The shins of a white toy robot look bare and need a blue armour panel on the front. Heights are above the floor, widths from the middle of the shin.

1. The panel lies on a smooth, rounded shin. Its half-width grows from 13.2 mm at a height of 42 mm to 14.4 mm at 73 mm; its front stands about 11 mm ahead of the side seams.
2. Grooves run round the shin at heights of 40.2 to 40.9 mm and 73.2 to 73.9 mm. They must stay visible.
3. The same panel serves the left and right leg.
4. It carries no load but is handled and knocked, so no edge may lift.
5. The blue must not wear off.
6. Indoor use; 200,000 a year.

Blue ABS keeps its colour when scratched, and a separate moulding avoids masking and painting a white shin. The panel follows the shin's curve with a 0.04 mm gap for glue, and is about 1.1 mm thick.

It runs from 41.4 to 71.7 mm high, which leaves both grooves open. The outline is a top plate with two legs that spread to 12 mm either side of the middle at the foot, so the white shin shows between them. It is symmetrical and fits either leg. The legs narrow to about 2.5 mm at a height of 52 mm; that is the weak place until the glue holds it.

Three ribs, 1 mm high and 0.3 mm proud of the surface, give the top plate some relief. The mould opens to the front and parts along the shin's own curve. The outline's edges are 1 mm deep, growing to about 2 mm at the outside of the feet; cut straight, they would scrape along the mould as the panel leaves it. So they and the ribs' edges have 1° of draft and narrow to the front, the outline's by 0.02 to 0.04 mm. The outline has its true size at the front of the panel, which keeps the legs' width and makes the feet 0.1 mm larger at their outer back edges.

CAD program (CadQuery, mm):

```python
"""Shin trim."""

import math
import cadquery as cq

DRAFT = 1.0
GLUE = 0.04
LEG_SEAM = -3
SHIN_ROWS = [(33, -12, 12, -12, 6, 2.8), (37, -12.7, 12.7, -13, 7.3, 2.8), (42, -13.2, 13.2, -13.6, 8, 2.8), (56, -13.8, 13.8, -14, 9, 3),
             (73, -14.4, 14.4, -14, 9.4, 3), (77, -14, 14, -13.6, 9, 3), (82, -12.4, 12.4, -12.6, 8, 3)]
SHIN_TRIM = [(2.5, 62.5), (3.6, 57), (3.2, 53), (5.2, 52), (6.2, 41.5), (12, 41.5), (12, 46.5), (8.8, 47), (6.3, 59), (7.2, 60), (7, 65), (5.3, 67), (5.8, 71.7)]
TRIM_RIBS = (66.6, 68.4, 70.2)


def whole(half):
    """A symmetric outline from its right half."""
    return half + [(-x, z) for x, z in reversed(half)]


def rect(u0, u1, v0, v1):
    return [(u0, v0), (u1, v0), (u1, v1), (u0, v1)]


def inset(points, d):
    """The counterclockwise outline moved inward by d."""
    flat, moved = [complex(*p) for p in points], []
    for k, p in enumerate(flat):
        a, b = p - flat[k - 1], flat[(k + 1) % len(flat)] - p
        a, b = a / abs(a), b / abs(b)
        q = p + d * 1j * (a + b) / (1 + (b * a.conjugate()).real)
        moved.append((q.real, q.imag))
    return moved


def drawn(points, h0=LEG_SEAM - 5, h1=-20, less=-0.12):
    """The outline at y = h0, drawn to h1 with draft."""
    # narrows to the front, where the mould opens, and has its true size there
    depth = h0 - h1
    return (
        cq.Workplane("XZ", origin=(0, h0, 0))
        .polyline(inset(points, less)).close()
        .workplane(offset=depth)
        .polyline(inset(points, less + depth * math.tan(math.radians(DRAFT)))).close()
        .loft(ruled=True)
    )


def running(steps):
    """The running totals of the steps, from 0."""
    return [sum(steps[:k]) for k in range(len(steps) + 1)]


def span(knots, s):
    """The index of the last knot that is not past s."""
    return sum(knot <= s for knot in knots) - 1


def eased(rows, steps, places):
    """Values on smooth curves that pass through the rows and never overshoot them."""
    rates = [[(v - u) / h for u, v in zip(a, b)] for a, b, h in zip(rows, rows[1:], steps)]
    slopes = [rates[0], *([2 * p * q / (p + q) if p * q > 0 else 0 for p, q in zip(a, b)] for a, b in zip(rates, rates[1:])), rates[-1]]
    knots, out = running(steps), []
    for s in places:
        k = min(span(knots, s), len(steps) - 1)
        t, h = (s - knots[k]) / steps[k], steps[k]
        out.append([(1 + 2 * t) * (1 - t) ** 2 * a + t * (1 - t) ** 2 * h * p + t * t * (3 - 2 * t) * b + t * t * (t - 1) * h * q
                    for a, b, p, q in zip(rows[k], rows[k + 1], slopes[k], slopes[k + 1])])
    return out


def section(z, x0, x1, front, n, seam):
    """The front half of the shin's outline at height z: widest on its seam, with draft to the front; n is 2 for an ellipse, more for a fuller one."""
    x, half, deep = (x0 + x1) / 2, (x1 - x0) / 2, front - seam
    lean, turns = min(0.04 * abs(deep), 0.5 * half), [k * math.pi / 200 for k in range(201)]
    rise = [math.sin(t) ** (2 / n) if 0 < k < 200 else 0 for k, t in enumerate(turns)]
    fine = [cq.Vector(x + (half - lean * r) * math.copysign(abs(math.cos(t)) ** (2 / n), math.cos(t)), seam + deep * r, z) for t, r in zip(turns, rise)]
    run = running([(b - a).Length for a, b in zip(fine, fine[1:])])
    points = [fine[0]]
    for k in range(1, 12):
        s = run[-1] * k / 12
        i = span(run, s)
        points.append(fine[i] + (fine[i + 1] - fine[i]) * ((s - run[i]) / (run[i + 1] - run[i])))
    points.append(fine[-1])
    ways = [cq.Vector(-lean, way * deep, 0).normalized() * (run[-1] / 12) for way in (1, -1)]
    arch = cq.Edge.makeSpline(points, tangents=ways, parameters=list(range(13)), scale=False)
    return cq.Wire.assembleEdges([arch, cq.Edge.makeLine(points[-1], points[0])])


def skin(depth):
    """The front half of the shin, from that depth under its skin."""
    rows = [[z, x0 + depth, x1 - depth, front + depth, back - depth, n] for z, x0, x1, front, back, n in SHIN_ROWS]
    steps = [math.hypot(b[0] - a[0], max(abs(v - u) for u, v in zip(a[1:5], b[1:5]))) for a, b in zip(rows, rows[1:])]
    count = 14
    wires = [section(z, x0, x1, front, n, LEG_SEAM)
             for z, x0, x1, front, back, n in eased(rows, steps, [sum(steps) * k / (count - 1) for k in range(count)])]
    for k, way in ((0, -1), (-1, 1)):  # the ends have draft too
        z = rows[k][0]
        wires[k] = wires[k].rotate(cq.Vector(0, LEG_SEAM, z), cq.Vector(1, LEG_SEAM, z), way * DRAFT)
    return cq.Workplane(obj=cq.Solid.makeLoft(wires))


trim = skin(-1.1).intersect(drawn(whole(SHIN_TRIM))).cut(skin(-GLUE))

rib_top, rib_bottom = skin(-1.4), skin(-0.6)
for z in TRIM_RIBS:
    trim = trim.union(rib_top.intersect(drawn(rect(-4.8, 4.8, z, z + 1))).cut(rib_bottom))

result = trim
```
